A mower's 2,000 W generator is belt driven from its engine and needs its pulley.
- The engine's pulley has a 140 mm pitch diameter and turns at 2,300 rpm. The generator should turn at 4,600.
- Belt: cogged A section (AX), 13 × 8 mm, its centre plane 11 mm from the generator shaft's shoulder.
- Shaft: 19 mm, 21 mm long from shoulder to end, with a 6 × 6 × 18 mm key and an M8 thread in its end for a screw with a 23 mm washer.
- The guard leaves room for 85 mm across.
- Dust and clippings get in.
- Volume: 400 a year.

Doubling the speed halves the pitch diameter, so this pulley has 70 mm, and 76 mm over its rim. A belt bent this tightly bulges at its sides, so the groove is 34 degrees rather than the 38 of a large pulley. It is 12 mm deep; the 8 mm belt keeps 4 mm off the bottom, where dirt can collect without lifting it.

The width is 22 mm, which puts the groove on the belt's centre plane and lets the pulley stand 1 mm past the shaft's end. The washer therefore clamps the pulley against the shoulder, not the shaft.

If the generator loses 15%, the torque is only 2,000 W / 0.85 / 482 rad/s = 4.9 N m, or 510 N on the key, so S235 will do. It is turned from bar, broached for the key and zinc plated.

The model, in CadQuery:

```python
"""Generator pulley."""

from math import radians, tan
import cadquery as cq

GENERATOR_D = 19
GENERATOR_KEY = (6, 6, 18)
PULLEY_W = 22
PULLEY_PITCH_D = (140, 70)
BELT_W = 13
BELT_OVER = 3
GROOVE_DEPTH = 12
GROOVE_HALF_ANGLE, SMALL_HALF_ANGLE, SMALL_PULLEY = 19, 17, 118  # ISO 4183: a small pulley has the narrower groove


def slope(angle):
    return tan(radians(angle))


def turned(profile):
    """Revolves the corners (r, z) about the z axis."""
    return cq.Workplane("XZ").polyline(profile).close().revolve(360, (0, 0), (0, 1))


def keyway(shaft, key, z0, z1):
    """A hub's keyway toward +x."""
    return (
        cq.Workplane("XY", origin=(0, 0, z0))
        .box(keyway_depth(shaft, key), key[0], z1 - z0, centered=(False, True, False))
    )


def keyway_depth(shaft, key):
    return round(shaft / 2 + key[1] / 2 + 0.2, 1)


def vee(depth, pitch_d=PULLEY_PITCH_D[0]):
    """Half the width of a pulley's groove, this far under the rim; all are equally wide at the pitch line."""
    at_pitch = BELT_W / 2 - BELT_OVER * slope(GROOVE_HALF_ANGLE)
    return at_pitch - (depth - BELT_OVER) * slope(GROOVE_HALF_ANGLE if pitch_d > SMALL_PULLEY else SMALL_HALF_ANGLE)


pitch_d = PULLEY_PITCH_D[1]
bore = GENERATOR_D
key = GENERATOR_KEY

rim, mid, r = pitch_d / 2 + BELT_OVER, PULLEY_W / 2, bore / 2
groove = [(rim - depth, mid + s * vee(depth, pitch_d)) for s, depth in ((-1, 0), (-1, GROOVE_DEPTH), (1, GROOVE_DEPTH), (1, 0))]

result = turned(
    [(r, 0.5), (r + 0.5, 0), (rim, 0), *groove, (rim, PULLEY_W), (r + 0.5, PULLEY_W), (r, PULLEY_W - 0.5)]
).cut(keyway(bore, key, 0, PULLEY_W))
```
